A hand lever turns this shaft 45° each way from off to swing the live blades of a three-pole, 660 V switch. Positions are from the middle pole's plane, right positive.

- Blade packs cross the axis at -65, 0 and 65 mm. Each is 29 mm wide and reaches from 19 mm left to 6.5 mm right of its pole; along its middle, two pin heads 9 mm across stand out further, to 8.3 mm. It is put in lengthwise and needs 0.4 mm of float each way along the shaft.
- Housing bores: 46.4 mm beside every pole; 30.4 mm from -102.5 to -98 mm. A wall at -98 mm limits end float to 0.6 mm.
- A 10 mm cam sits just inside 102.5 mm. A sleeve starts at 106 to 112 mm, as the cabinet wall varies, and needs 13 mm of engagement. Both have four-lobed bores for a 34 mm profile, one lobe 1.5 mm lower.
- Torque: 45 Nm between sleeve and cam; beyond, 7 Nm of contact drag, and roughly 20 Nm for a moment as the contacts close.
- The poles must stay insulated from each other and from the earthed cam.
- 20,000 a year.

Since the shaft touches three live blade packs and an earthed cam, it is itself the insulator. BMC, compression moulded, stands the heat of the contacts.

It is parted along its axis, so the three windows lie in the line of pull and need no slides. Each is 26.3 x 29.4 mm at the parting, which gives the pack its 0.4 mm of float. A 46 mm drum leaves 8.3 mm of material at each side of a window, and there only the contacts' torque has to pass. Shallow grooves at one end of each window clear the pins' heads.

The 45 Nm stays in the lobed end, between sleeve and cam. Counting only a tube 25 mm outside and 14 mm inside, it gives about 16 MPa in shear. The lobes run to 125 mm, so 13 mm stays engaged with the wall at its furthest. The lower lobe lets cam and sleeve fit one way only.

Pockets between the windows leave a 4.3 mm web, and both ends are hollow, so that less thickness has to cure. The thickest lump left is the drum's end beside the cam, 18 to 20 mm long and nearly 17 mm from hollow to rim; it sets the curing time.

The model, in CadQuery:

```python
"""Shaft. Along x, at off: the windows run along z, which is the mould's pull."""

from math import cos, radians, sin, tan
import cadquery as cq

PITCH = 65
DRAFT, ROUND_DRAFT = 0.5, 1
PLAY = 0.2  # the usual clearance of a moulded or punched fit
WALL = 4.3
BODY_END = 102.5
CHAMBER_LEFT = 33
CHAMBER_RIGHT = 20
CONTACT_T = 5
BLADE_T = 4
BELLY_W = 29
BLADE_X = CONTACT_T / 2 + BLADE_T  # from the pole to a closed blade's back
PIN_L = 25.5
PIN_HEAD_D = 9
PIN_HEAD_H = 1.8
SHAFT_D, JOURNAL_D, SHAFT_END = 46, 30, 125
END_FLOAT, PACK_FLOAT = 0.6, 0.4  # each way: of the shaft in the housing, and of a pack in the shaft
CORE_L, CORE_W = 19, 34
LOBE_TOP, LOBE_W, LOBE_FLANK = 17, 12, 15
LOBE_R, VALLEY_R = 3, 5.2  # the sleeve's strip is bent over these
KEY_DROP = 1.5  # one lobe is lower, so that the handle goes on one way only
END_CORES = [(-BODY_END, 20, 9), (SHAFT_END, 14, 43)]  # place, diameter and depth: hollow ends
CAM_T = 10


def polar(r, angle):
    return r * cos(radians(angle)), r * sin(radians(angle))


def rounded(corners):
    """A sketch from corners (x, y, radius)."""
    sketch = cq.Sketch().polygon([c[:2] for c in corners + corners[:1]])
    for x, y, r in corners:
        sketch = sketch.vertices(cq.selectors.NearestToPointSelector((x, y, 0))).fillet(r).reset()
    return sketch


def all_round(corners, count):
    """An outline from one tooth's corners (x, y, radius), repeated round the origin."""
    turns = [polar(1, k * 360 / count) for k in range(count)]
    return [(x * c - y * s, x * s + y * c, r) for c, s in turns for x, y, r in corners]


def clover():
    """The four-lobed coupling of shaft, cam, sleeve and hub."""
    x, y = LOBE_TOP, LOBE_W / 2
    nx, ny = polar(1, 90 - LOBE_FLANK)
    valley = polar((x * nx + y * ny) / cos(radians(45 - LOBE_FLANK)), 45)
    lobes = all_round([(x, -y, LOBE_R), (x, y, LOBE_R), (*valley, VALLEY_R)], 4)
    key = [(x - KEY_DROP, s * (y + KEY_DROP * tan(radians(LOBE_FLANK))), LOBE_R) for s in (-1, 1)]
    return rounded(key + lobes[2:])


def shaft_length(section, start, end):
    """One section along x, with both ends drafted away from the parting."""
    back = SHAFT_D * tan(radians(DRAFT))
    ends = (
        cq.Workplane("XZ")
        .polyline([
            (start, 0), (start + back, -SHAFT_D), (end - back, -SHAFT_D),
            (end, 0), (end - back, SHAFT_D), (start + back, SHAFT_D),
        ])
        .close()
        .extrude(SHAFT_D, both=True)
    )
    return (
        cq.Workplane("YZ", origin=(start - 1, 0, 0))
        .placeSketch(section)
        .extrude(end - start + 2)
        .intersect(ends)
    )


r, journal, drum = SHAFT_D / 2, cq.Sketch().circle(JOURNAL_D / 2), cq.Sketch().circle(SHAFT_D / 2)
window_x = BLADE_X - PIN_L / 2


def window_outline(grow=0.0):
    """One end of a window guides a blade's back, and is grooved for the pins' heads."""
    left = window_x - PIN_L / 2 - PACK_FLOAT - grow
    right = window_x + PIN_L / 2 + PACK_FLOAT + grow
    groove = BLADE_X + PIN_HEAD_H + PACK_FLOAT + PLAY + grow
    y = BELLY_W / 2 + PLAY + grow
    groove_y = (PIN_HEAD_D + 1) / 2 + grow
    return [
        (left, -y), (right, -y), (right, -groove_y), (groove, -groove_y),
        (groove, groove_y), (right, groove_y), (right, y), (left, y),
    ]


shaft = (
    shaft_length(drum, END_FLOAT - PITCH - CHAMBER_LEFT, BODY_END - CAM_T - END_FLOAT)
    .union(shaft_length(journal, -BODY_END, -PITCH))
    .union(shaft_length(clover(), PITCH + CHAMBER_RIGHT, SHAFT_END))
)

for x, d, depth in END_CORES:
    end_plane = cq.Plane(origin=(x, 0, 0), xDir=(0, 1, 0), normal=(-x, 0, 0))
    shaft = shaft.cut(cq.Workplane(end_plane).circle(d / 2).extrude(depth, taper=ROUND_DRAFT))

window = (
    cq.Workplane("XY")
    .polyline(window_outline())
    .close()
    .workplane(offset=SHAFT_D)
    .polyline(window_outline(SHAFT_D * tan(radians(DRAFT))))
    .close()
    .loft(ruled=True)
)

# coring
core_sketch = cq.Sketch().rect(CORE_L, CORE_W).vertices().fillet(3).reset()
core = (
    cq.Workplane("XY", origin=(window_x + PIN_HEAD_H / 2, 0, WALL / 2))
    .placeSketch(core_sketch)
    .extrude(r, taper=-ROUND_DRAFT)
)

for turn in (0, 180):
    for x in (-PITCH, 0, PITCH):
        shaft = shaft.cut(window.translate((x, 0, 0)).rotate((0, 0, 0), (1, 0, 0), turn))
    for x in (-PITCH / 2, PITCH / 2):
        shaft = shaft.cut(core.translate((x, 0, 0)).rotate((0, 0, 0), (1, 0, 0), turn))

result = shaft
```
